- Carries the front right corner of a small table in the nineteenth-century manner. One per table, 120 a year.
- Datum: the leg's vertical centreline at the floor. The tabletop's underside is at 707 mm.
- Side apron, from behind: tenon 73.8 x 9.8 mm, 28 mm long, round-edged, 10 mm inboard of the centreline, mid-height 645 mm.
- Lower drawer rail, from the left: two upright tenons 19.8 x 9.8 mm, 28 mm long, 13 mm either side of the centreline, mid-height 594 mm.
- Upper rail, from the left, dropped in from above: dovetail 34 mm wide and 14 mm thick at its end, 24 mm long, with 8 degree flanks and 8 mm corner radii.
- The drawer runs past a flat inner face 27 mm from the centreline.
- A leaf hangs outside from a pin at 710 mm. Its inner face is 38 mm out when plumb and its lower edge is at 477 mm. It may lean in and rest on the leg.
- Load: up to 500 N downward.

Joints arrive from two sides, so the top 158 mm stays a 54 mm square block and only the part below is turned. Mahogany suits the style and turns cleanly.

The apron's mortise ends at 608 mm and the twin mortises start at 604 mm, so the cuts miss each other by 4 mm. All are 29 mm deep, 1 mm more than the tenons, with the round ends a router leaves. The dovetail's socket is open at the top, so the rail drops in.

The turning runs from a bun foot through a long taper to rings and a vase. Its waist is the 23 mm ankle, where 500 N gives 500 / 415 = 1.2 MPa. The upper ring, 53 mm across at 486 mm, sits just above the leaf's lower edge. A leaning leaf meets that rounded bead after about 3 degrees. The grooves beside the beads have radii of at least 1.25 mm for a round lathe tool.

The part in CadQuery (millimetres):

```python
"""Front right leg."""

from math import acos, atan2, cos, hypot, sin
import cadquery as cq

HEIGHT = 725
TOP_T = 18
UNDER = HEIGHT - TOP_T
LEG, BLOCK_H, LEG_X, EASE = 54, 158, 189, 1.5
DRUM_D, SCORE_Z, SCORE_R, SCORE_D = 51, 361, 1.25, 50.5
RING_Z, RING_D = 486, 53  # the upper ring
TURNING = [  # the quirks beside the beads are no sharper than R1.5, for the round lathe tool
    (8, 35, 8), (24, 23, -10), (72, 28, -4),  # bun foot and ankle
    (80, 40, 3), (84, 39, -1.5), (92.5, 50, 7), (101, 41, -1.5), (103.5, 41, 1.5), (107.5, 35, -2),  # collar
    (360, 52, 1800), (370, 52, 5), (376.5, 45, -1.5), (378.5, 45, 1.5),  # swelling taper and its shoulder
    (389, 34, -8), (403, 53, 5.5),  # cove and lower ring
    (419, 38, -12), (421, 38, -35), (451, 53, 22), (453, 53, 7.5), (462, 44, -1.5), (464, 44, 1.5),  # vase
    (473, 34, -7), (RING_Z, RING_D, 5.5), (492.5, 45, -1.5), (494.5, 45, 1.5),  # cove and upper ring
    (504, 34, -8), (518, 53, 5), (524, DRUM_D, -2),  # cove, bead and drum
]
BLOCK_Z = UNDER - BLOCK_H
UPPER_T, OPENING, LOWER_T = 16, 86, 22
APRON_H = UPPER_T + OPENING + LOWER_T
APRON_T, REVEAL = 20, 2  # the side and rear of the frame stand back from the legs' faces
APRON_Z, RUN_Z = UNDER - APRON_H / 2, UNDER - UPPER_T - OPENING
MORTISE_W = 10
MORTISE_DEEP = 29
APRON_TENON, RAIL_TENON, TWIN_TENONS = 74, 20, (-13, 13)
RAIL_TAIL = (34, 14, 24, 8)
TAIL_SLOPE = 8
KNUCKLE_T = 25
KNUCKLE_AT = LEG_X + LEG / 2 - REVEAL - KNUCKLE_T / 2
SIDE_AT = KNUCKLE_AT - (KNUCKLE_T + APRON_T) / 2


def leg_outline():
    """The beads and coves, joined by their common tangents."""
    circles = [(d / 2 - r, z, r) for z, d, r in [(0, 0, 0), *TURNING, (BLOCK_Z, DRUM_D, 0)]]
    outline = cq.Workplane("XZ").moveTo(0, 0)
    for i, ((xa, za, ra), (xb, zb, rb)) in enumerate(zip(circles, circles[1:])):
        dx, dz = xb - xa, zb - za
        angle = atan2(dz, dx) - acos((ra - rb) / hypot(dx, dz))
        out_x, out_z = cos(angle), sin(angle)
        if i:
            outline = outline.tangentArcPoint((xa + out_x * ra, za + out_z * ra), relative=False)
        outline = outline.lineTo(xb + out_x * rb, zb + out_z * rb)
    return outline.lineTo(0, BLOCK_Z).close()


def dovetail(width, thick, length, r, gap=0):
    """A socket, or with a gap at its flanks a tail: sunk below z = 0 and centred on the wood's edge at x = 0."""
    profile = cq.Sketch().rect(2 * thick, width - 2 * gap).vertices().fillet(r - gap)
    return (
        cq.Workplane("XY")
        .workplane(offset=-length)
        .placeSketch(profile)
        .extrude(length, taper=TAIL_SLOPE)
    )


across = cq.Plane(origin=(-LEG / 2, 0, 0), xDir=(0, 0, 1), normal=(-1, 0, 0))
along = cq.Plane(origin=(SIDE_AT - LEG_X, LEG / 2, APRON_Z), xDir=(0, 0, 1), normal=(0, 1, 0))

score = (
    cq.Workplane("XZ")
    .moveTo(SCORE_D / 2 + SCORE_R, SCORE_Z)
    .circle(SCORE_R)
    .revolve(360, (0, 0, 0), (0, 1, 0))
)
block = (
    cq.Workplane("XY")
    .workplane(offset=BLOCK_Z)
    .rect(LEG, LEG)
    .extrude(BLOCK_H)
    .edges("|Z")
    .fillet(EASE)
)
apron_mortise = cq.Workplane(along).slot2D(APRON_TENON, MORTISE_W).extrude(-MORTISE_DEEP)
rail_mortises = (
    cq.Workplane(across)
    .pushPoints([(RUN_Z - LOWER_T / 2, y) for y in TWIN_TENONS])
    .slot2D(RAIL_TENON, MORTISE_W)
    .extrude(-MORTISE_DEEP)
)
socket = dovetail(*RAIL_TAIL).val().moved(across.location * cq.Location((UNDER, 0, 0)))

leg = (
    leg_outline()
    .revolve(360, (0, 0, 0), (0, 1, 0))
    .cut(score)
    .union(block)
    .cut(apron_mortise)
    .cut(rail_mortises)
    .cut(cq.Workplane(obj=socket))
)

result = leg
```
